Along a welding robot's arm runs a sleeved lead, 18 mm across, that holds welding ropes, a gas hose and control wires. At three places it must be held so that it neither slides nor chafes while the arm swings; the free lengths between pull with up to 20 N. Each place is a flat face with two M4 fixing points 38 mm apart, one on either side of the lead, whose axis crosses midway between them. The smallest face measures 57 mm across the lead and 21 mm along it. Spatter and dust reach the spot, and the lead is changed now and then. The yearly need is 900.

A saddle over the lead, screwed down on both sides, holds it and comes off with two screws. I cut it from 1.5 mm stainless sheet by laser and bend it. Stainless needs no coating that the lead could rub off.

The inside is 17 mm wide and 17 mm high, about 6% less than the lead, so the closed clamp squeezes the sleeve and friction stops it sliding. The two upper bends have a 7.5 mm inside radius and follow the round lead instead of pinching it at corners.

The feet reach 27 mm from the middle, 8 mm past the screws, and the strip is 18 mm wide; both stay within the 57 x 21 face. The holes are 4.5 mm for M4. Tumbling takes the burr off every edge, since a sharp one would cut the sleeve.

The part in build123d (millimetres):

```python
"""Lead clamp."""

import math
from build123d import *

CLEARANCE = {3: 3.4, 4: 4.5, 5: 5.5, 6: 6.6, 8: 9, 10: 11, 14: 15.5, 16: 18}  # ISO 273 medium, save M16, which has 17.5 there


def outline(corners, inset=0):
    """A face from corners (x, y) or (x, y, radius), moved inward by inset."""
    points = [Vector(c[0], c[1]) for c in corners]
    hand = math.copysign(1, sum(points[k - 1].cross(p).Z for k, p in enumerate(points)))
    turns = []
    for k, p in enumerate(points):
        a, b = (points[k - 1] - p).normalized(), (points[(k + 1) % len(points)] - p).normalized()
        half, middle, convex = math.acos(a.dot(b)) / 2, (a + b).normalized(), math.copysign(1, b.cross(a).Z) * hand
        p = p + middle * (convex * inset / math.sin(half))
        r = max(corners[k][2] - convex * inset, 1) if len(corners[k]) > 2 else 0
        turns.append([p + a * (r / math.tan(half)), p + middle * (r / math.sin(half) - r), p + b * (r / math.tan(half))])
    turns = turns if hand > 0 else [t[::-1] for t in turns[::-1]]
    edges = []
    for k, turn in enumerate(turns):
        if (turn[0] - turns[k - 1][2]).length > 1e-6:
            edges.append(Edge.make_line(turns[k - 1][2], turn[0]))
        if (turn[0] - turn[2]).length > 1e-6:
            edges.append(Edge.make_three_point_arc(*turn))
    return Face(Wire(edges))


def prism(face, low, high, plane=Plane.XY):
    return Solid.extrude(plane.offset(low) * face, plane.z_dir * (high - low))


def bent(path, t, x0, x1):
    """Sheet t thick along x, folded along the mid-line corners (y, z, inside radius)."""
    points, sides = [Vector(p[0], p[1]) for p in path], {1: [], -1: []}
    ways = [(b - a).normalized() for a, b in zip(points, points[1:])]
    for k, p in enumerate(points):
        a, b = ways[max(k - 1, 0)], ways[min(k, len(ways) - 1)]
        left = Vector(-a.Y - b.Y, a.X + b.X) / (1 + a.dot(b))
        for side, corners in sides.items():
            q = p + left * (side * t / 2)
            corners.append((q.X, q.Y, *[r + t * (a.cross(b).Z * side < 0) for r in path[k][2:]]))
    return prism(outline(sides[1] + sides[-1][::-1]), x0, x1, Plane.YZ)


CLAMP_T = 1.5
LEAD_D, LEAD_SCREWS, LEAD_CLAMP_W = 17, [(0, -19), (0, 19)], 18
d = LEAD_D
width = LEAD_CLAMP_W
fixings = LEAD_SCREWS
screw = 4

side, top, reach = (d + CLAMP_T) / 2, d + CLAMP_T / 2, fixings[1][1] + 8
with BuildPart() as clamp:
    add(bent([(-reach, CLAMP_T / 2), (-side, CLAMP_T / 2, CLAMP_T), (-side, top, d / 2 - 1), (side, top, d / 2 - 1), (side, CLAMP_T / 2, CLAMP_T), (reach, CLAMP_T / 2)], CLAMP_T, -width / 2, width / 2))
    with Locations(*fixings):
        Hole(CLEARANCE[screw] / 2)

result = clamp.part
```
